The fixed core of a quadcopter motor, 2,000 a year. It carries the winding and both bearings and passes 62 N of upward thrust and 1.5 N m to the arm. Heights are from the arm's flat top.

- Arm: four M4 screws come up on a 30 mm circle, at 45° to the arm, and end 4 mm above its face.
- Wound stator: bore 20 mm, 20 high, bonded on with its lower face at 11.
- Bearings: 16 mm outside, 5 wide, at 3 to 8 and 28 to 33. The upward thrust arrives at the lower one's outer ring.
- Shaft: 8 mm, with a circlip 14 mm across just below the lower bearing. It must be reachable from beneath, through the arm's window.
- Three motor leads, side by side 11.4 mm wide, come in along the arm, lying on it, as far as a radius of 14.5 mm.
- The spinning rotor has a 48.4 mm bore from 5.5 upward.

Cooling air should get in from below.

Nearly everything here is round about one axis, so I turn it from aluminium 7075-T6 bar and mill only the feet and holes.

A central tube of 19.96 mm fits the stator's bore with room for adhesive, and a 22 mm shoulder at height 11 sets the stator's position. Both bearing seats are 15.99 mm, a light press. Between them the bore closes to 14 mm. The lower bearing pushes up against that step, so thrust goes into solid metal and not into a glued joint. The tube wall at the upper seat is 2 mm.

The lower seat runs on down to the arm, which leaves 3 mm below the bearing for the circlip, open from beneath.

The flange is 39 mm across, well inside the rotor, and 4.5 thick, so the 4 mm of screw is all in thread and can't reach the winding. Four round notches, cut to 12 mm from the axis, leave four feet. One lets the leads in, and all of them admit air.

The model, in OpenSCAD:

```openscad
// Motor base.

$fn = 96;

MOTOR_PCD = 30;
STATOR_Z = 11;
STATOR_BORE = 20;
BEARING_D = 16;
BEARING_W = 5;
BEARING_SEAT = BEARING_D - 0.01;
BASE_D = 39;
BASE_T = 4.5;
BASE_NOTCH_R = 9;
BASE_NOTCH_AT = 21;
TUBE_SHOULDER_D = 22;
TUBE_TOP = 33;
TUBE_BORE = 14;
GLUE_PLAY = 0.04;
BEARING_Z = [3, TUBE_TOP - BEARING_W];
EDGE_BREAK = 0.3;
eps = 0.01;

tube = (STATOR_BORE - GLUE_PLAY) / 2;
seat = BEARING_SEAT / 2;
c = EDGE_BREAK;
lower = BEARING_Z[0] + BEARING_W;
upper = BEARING_Z[1];

module base_cutter(r) {
    translate([0, 0, -eps])
        cylinder(r = r, h = BASE_T + 2 * eps);
}

difference() {
    rotate_extrude()
        polygon([
            [seat + c, 0],
            [BASE_D / 2 - c, 0],
            [BASE_D / 2, c],
            [BASE_D / 2, BASE_T - c],
            [BASE_D / 2 - c, BASE_T],
            [TUBE_SHOULDER_D / 2, BASE_T],
            [TUBE_SHOULDER_D / 2, STATOR_Z],
            [tube, STATOR_Z],
            [tube, TUBE_TOP - c],
            [tube - c, TUBE_TOP],
            [seat + c, TUBE_TOP],
            [seat, TUBE_TOP - c],
            [seat, upper],
            [TUBE_BORE / 2, upper],
            [TUBE_BORE / 2, lower],
            [seat, lower],
            [seat, c]
        ]);

    // leaves four feet, and a way out for the leads
    for (a = [0:90:270])
        rotate(a)
            translate([BASE_NOTCH_AT, 0, 0])
                base_cutter(BASE_NOTCH_R);

    // M4
    for (a = [45:90:315])
        rotate(a)
            translate([MOTOR_PCD / 2, 0, 0])
                base_cutter(2);
}
```
